Design the push key that starts and stops a window cleaning robot, next to its carrying strap, where a hand must not press it by accident. Heights are in mm from the shell's flat top, all on the key's axis. The key shows in a 13.5 x 18.5 opening with R1.75 corners, in a lid that spans 3.5 to 5.0; the hollow below the lid is 28 wide. A 5.5 hole through the shell leads down to a switch whose button ends at -4.2, clicks at 3.5 N and moves only 0.25. Between key and button goes a silicone cord of 70 Shore A, 3 across and 6 long, which the key has to carry. The finger's stroke should be just under 1 mm, and no push may crush the switch. It gets wet; 50,000 a year.

A hand on the strap must slide over the key, so its face lies 0.15 mm below the lid's. The cap measures 13 x 18 mm, which leaves 0.25 mm all round, and its top edge has a 0.3 mm chamfer.

The switch moves 0.25 mm but a finger wants more. The stroke is 0.85 mm, and the silicone cord takes the other 0.6 mm. Its free 2.7 mm give about 14 N/mm, so it yields 0.25 mm before the switch clicks at 3.5 N, and at the end of the stroke it passes about 9 N to the switch. The cord sits in a 2.8 mm bore, tight enough to hold it, in a 5 mm stem that enters the shell's hole.

Two ears stand 1.4 mm out from the cap's ends. They keep the key under the lid and stop on the shell when pressed, so a hard push goes into the shell instead of the switch. ABS, injection moulded, gives cap, ears and stem in one piece.

The part in CadQuery (millimetres):

```python
"""Start key. z = 0 is the glass under the robot; the shell's flat top, from which the brief counts its heights, is at TOP_Z."""

import cadquery as cq

WALL = 2
DRAFT = 0.75
TOP_Z = 60.5
ANCHOR_H = 5
ANCHOR_LID = 1.5
POST_Z = 54
KEY_L = 13
KEY_W = 18
KEY_PLAY, KEY_TRAVEL, KEY_STEM, KEY_STEM_Z, CORD_D, CORD_L = 0.15, 0.85, 5, 59, 3, 6
KEY_BOARD_Z = POST_Z - WALL
TACT_H = 4.3

KEY_UNDER = TOP_Z + ANCHOR_H - ANCHOR_LID - KEY_PLAY
CORD_Z = KEY_BOARD_Z + TACT_H

under, top = KEY_UNDER, TOP_Z + ANCHOR_H - KEY_PLAY  # flush, out of the way of the hand on the strap

key = (
    cq.Workplane("XY", origin=(0, 0, under))
    .box(KEY_L, KEY_W, top - under, centered=(True, True, False))
    .edges("|Z")
    .fillet(1.5)
    .faces(">Z")
    .edges()
    .chamfer(0.3)
)

# ears that stop under the lid and on the shell
for y in (-1, 1):
    ear = (
        cq.Workplane("XY", origin=(0, y * (KEY_W / 2 + 0.3), under))
        .rect(6, 2.2)
        .extrude(TOP_Z + KEY_TRAVEL - under, taper=1)
    )
    key = key.union(ear)

stem = (
    cq.Workplane("XY", origin=(0, 0, under))
    .circle(KEY_STEM / 2)
    .extrude(KEY_STEM_Z - under, taper=DRAFT)
)
cord = (
    cq.Workplane("XY", origin=(0, 0, KEY_STEM_Z))
    .circle((CORD_D - 0.2) / 2)
    .extrude(CORD_Z + CORD_L - KEY_STEM_Z)
)

result = key.union(stem).cut(cord)
```
